Each suction frame has two cross members, and this is one of them. It hangs under two lengthwise aluminium profiles, 40 wide, at x = -120 and +120 from its middle, held by corner brackets with M8 screws. Beneath it hang two pad arms at x = -310 and +310. Each arm is clamped by two angles, 80 long in x, which lie against the member's sides and are screwed 60 above its underside. A vacuum ejector is screwed to one side, 20 above the underside, with M6 screws 184 apart.

Each arm pulls down with about 350 N, and a hard stop twists the member about its length with up to 255 N m. All of it is lifted and braked every cycle, so mass counts. Customers may want the arms moved for other sheet widths. We need 160 a year.

Everything that hangs on this member is screwed on, and some of it may have to move. Slotted aluminium profile gives threads anywhere along its length, from strips in the slots, with no drilling. It is also light.

I take the 40 x 80 section, standing upright. The arms sit 190 mm outside the lengthwise profiles' centres, so bending is at most 350 N x 0.19 m = 67 N m, and the taller direction takes it. The 80 mm sides have two slots each, at 20 and 60 mm above the underside: the lower takes the ejector, the upper the arms' angles. The top slot takes the brackets.

Length follows from the angles: 310 + 40 = 350 mm each way, so 700 mm. The piece is sawn square from 6063-T6 bar.

The model, in CadQuery:

```python
"""Cross profile."""

import cadquery as cq


def grid(xs, ys):
    return [(x, y) for x in xs for y in ys]


def row(length, pitch):
    """As many places as fit into the length, centred on it."""
    count = round(length / pitch)
    return [(k - (count - 1) / 2) * pitch for k in range(count)]


PROFILE, SLOT_W, SLOT_LIP, SLOT_ROOM, SLOT_DEPTH, PROFILE_CORE, PROFILE_CHAMFER = 40, 8.2, 4, 20, 12.2, 6.8, 2  # 40 series, slot 8
CROSS_L = 700


def profile_cells(count):
    return grid((0,), row(count * PROFILE, PROFILE))


def profile_outline(count):
    """The outline of a slotted profile that is one cell wide and count cells high."""
    half, points = PROFILE / 2, []
    slot = [(SLOT_W / 2, 0), (SLOT_W / 2, SLOT_LIP), (SLOT_ROOM / 2, SLOT_LIP), (SLOT_ROOM / 2, 2 * SLOT_LIP), (SLOT_ROOM / 4, SLOT_DEPTH)]
    for quarter, (cells, out) in enumerate([(1, count * half), (count, half)] * 2):
        side = [(PROFILE_CHAMFER - cells * half, 0)]
        for centre in row(cells * PROFILE, PROFILE):
            side += [(centre - u, depth) for u, depth in slot] + [(centre + u, depth) for u, depth in reversed(slot)]
        side.append((cells * half - PROFILE_CHAMFER, 0))
        turn = 1j ** quarter
        points += [((p := complex(u, depth - out) * turn).real, p.imag) for u, depth in side]
    return points


PROFILE_VOID = (34, 14)  # between the two cells of a 40 x 80 profile


def profile(count, length):
    """Along z, centred; count cells along y."""
    piece = (
        cq.Workplane("XY")
        .polyline(profile_outline(count)).close()
        .pushPoints(profile_cells(count)).circle(PROFILE_CORE / 2)
    )
    if count == 2:
        piece = piece.moveTo(0, 0).rect(*PROFILE_VOID)
    return piece.extrude(length / 2, both=True)


def make_cross_profile():
    return profile(2, CROSS_L)


result = make_cross_profile()
```
